The turning bell of a drone motor needs a top that joins its steel ring to the shaft and carries the propeller. z is measured from the motor's mounting face.

The ring is 33.4 mm outside and 30.6 mm inside, and ends at z = 14.5. In it sit fourteen magnets, each spanning 20°, with their tops at z = 13.5; they must end up evenly spaced. The shaft has a 7.6 mm collar up to z = 17.3 and above it a 6.035 mm seat. The propeller's 13 mm hub stands at z = 20.5.

Inside, the stator has a radius of 14 mm up to z = 13, and the windings reach z = 14.9 within a radius of 12.7 mm. They need as much cooling air as you can let in. It turns at 21,500 rpm with 0.3 N m. Low mass, true running. Quantity: 4,000 a year.

Everything here must run true to the shaft, so the cap is turned from 7075-T6 and its openings are milled afterwards. It is anodised.

The 6 mm bore is a press fit on the shaft's seat, in a hub 3.2 mm thick. A spigot 30.56 mm across drops 2 mm into the steel ring and centres it, with room for the bond. The lowest millimetre of the spigot is cut into fourteen fingers, about 5° wide. The magnets slide up between them and butt at z = 13.5, so the cap is its own spacing jig.

For air, six windows leave spokes 2.6 mm wide between a 14 mm hub and the rim, and a slot in the rim under each window opens it sideways. At 0.3 N m each spoke takes 0.3 / 0.007 / 6 = 7 N at the hub. The underside at z = 17.3 clears the windings by 2.4 mm.

The model, in build123d:

```python
"""Bell cap. The magnets butt against it between its fingers."""

import math
from build123d import *

BEARING_BORE = 6
MAGNETS = 14
MAGNET_H = 8
MAGNET_Z = 5.5
MAGNET_ARC = 20
GLUE_GAP = 0.02
BELL_D, RING_BORE, RING_Z, RING_H = 33.4, 30.6, 4, 10.5  # the ring's wall carries the magnets' flux below the steel's knee
FINGER_H, FINGER_PLAY = 1, 0.3  # fingers on the cap space the magnets; the play is in degrees a side
CAP_FOOT_Z = MAGNET_Z + MAGNET_H - FINGER_H
CAP_BORE, CAP_RIM_Z, CAP_UNDER_Z, CAP_SHOULDER_Z, CAP_TOP_Z, CAP_EDGE = 28.8, 15.3, 17.3, 19.2, 20.5, 0.7
SPOKES, SPOKE_W, CAP_HUB_D, WINDOW_D, WINDOW_R, WINDOW_Z = 6, 2.6, 14, 29.2, 1.7, 17
VENT_CUTTER_D, VENT_AT, VENT_ARC = 12, 19.5, 14
LEAD_IN = 0.3
HUB_D = 13


def bend(before, corner, after, radius):
    """Start, middle and end of the arc that rounds a corner."""
    back, on = (before - corner).normalized(), (after - corner).normalized()
    half = math.radians(back.get_angle(on)) / 2
    reach = radius / math.tan(half)
    return corner + back * reach, corner + (back + on).normalized() * (radius / math.sin(half) - radius), corner + on * reach


def outline(corners):
    """A face through corners (x, y) or (x, y, radius)."""
    points = [Vector(c[0], c[1]) for c in corners]
    arcs = [bend(points[k - 1], p, points[(k + 1) % len(points)], c[2]) if c[2:] and c[2] else (p,) for k, (p, c) in enumerate(zip(points, corners))]
    edges = []
    for before, arc in zip(arcs[-1:] + arcs, arcs):
        edges.append(Edge.make_line(before[-1], arc[0]))
        if len(arc) == 3:
            edges.append(Edge.make_three_point_arc(*arc))
    face = Face(Wire(edges))
    return face if face.normal_at().Z > 0 else -face


def turned(profile):
    """A half section (r, z), ready to revolve about z."""
    return Plane.XZ * outline(profile)


def cap_window():
    """One of the openings between the spokes."""
    with BuildSketch() as opening:
        Circle(WINDOW_D / 2)
        Circle(CAP_HUB_D / 2, mode=Mode.SUBTRACT)
        with PolarLocations(0, SPOKES, 180 / SPOKES):
            Rectangle(BELL_D, SPOKE_W, align=(Align.MIN, Align.CENTER), mode=Mode.SUBTRACT)
        fillet(opening.vertices(), WINDOW_R)
    return opening.faces().sort_by(Axis.X)[-1]


def cap_crown():
    return [(BELL_D / 2, CAP_SHOULDER_Z - CAP_EDGE), (BELL_D / 2 - CAP_EDGE, CAP_SHOULDER_Z), (HUB_D / 2, CAP_TOP_Z)]


spigot, bore, low, ring_top = RING_BORE / 2 - GLUE_GAP, BEARING_BORE / 2, CAP_FOOT_Z, RING_Z + RING_H
opening = cap_window()
with BuildPart() as vent:  # a slot in the rim, under each opening
    with BuildSketch(Plane.XY.offset(CAP_RIM_Z)):
        SlotArc(Edge.make_circle(VENT_AT, start_angle=-VENT_ARC / 2, end_angle=VENT_ARC / 2), VENT_CUTTER_D)
    extrude(amount=CAP_UNDER_Z - CAP_RIM_Z)
with BuildPart() as seat:
    revolve(turned([(CAP_HUB_D / 2, low), (BELL_D / 2, low), (BELL_D / 2, low + FINGER_H), (CAP_HUB_D / 2, low + FINGER_H)]), Axis.Z, MAGNET_ARC + 2 * FINGER_PLAY)
with BuildPart() as cap:
    revolve(turned([(CAP_BORE / 2, low), (spigot - LEAD_IN, low), (spigot, low + LEAD_IN), (spigot, ring_top), (BELL_D / 2, ring_top), *cap_crown(),
                    (bore, CAP_TOP_Z), (bore, CAP_UNDER_Z + LEAD_IN), (bore + LEAD_IN, CAP_UNDER_Z), (CAP_BORE / 2, CAP_UNDER_Z)]), Axis.Z)
    with BuildSketch(Plane.XY.offset(WINDOW_Z)), PolarLocations(0, SPOKES):
        add(opening)
    extrude(amount=CAP_TOP_Z - WINDOW_Z, mode=Mode.SUBTRACT)
    with PolarLocations(0, SPOKES):
        add(vent.part, mode=Mode.SUBTRACT)
    with PolarLocations(0, MAGNETS, -FINGER_PLAY):
        add(seat.part, mode=Mode.SUBTRACT)

result = cap.part
```
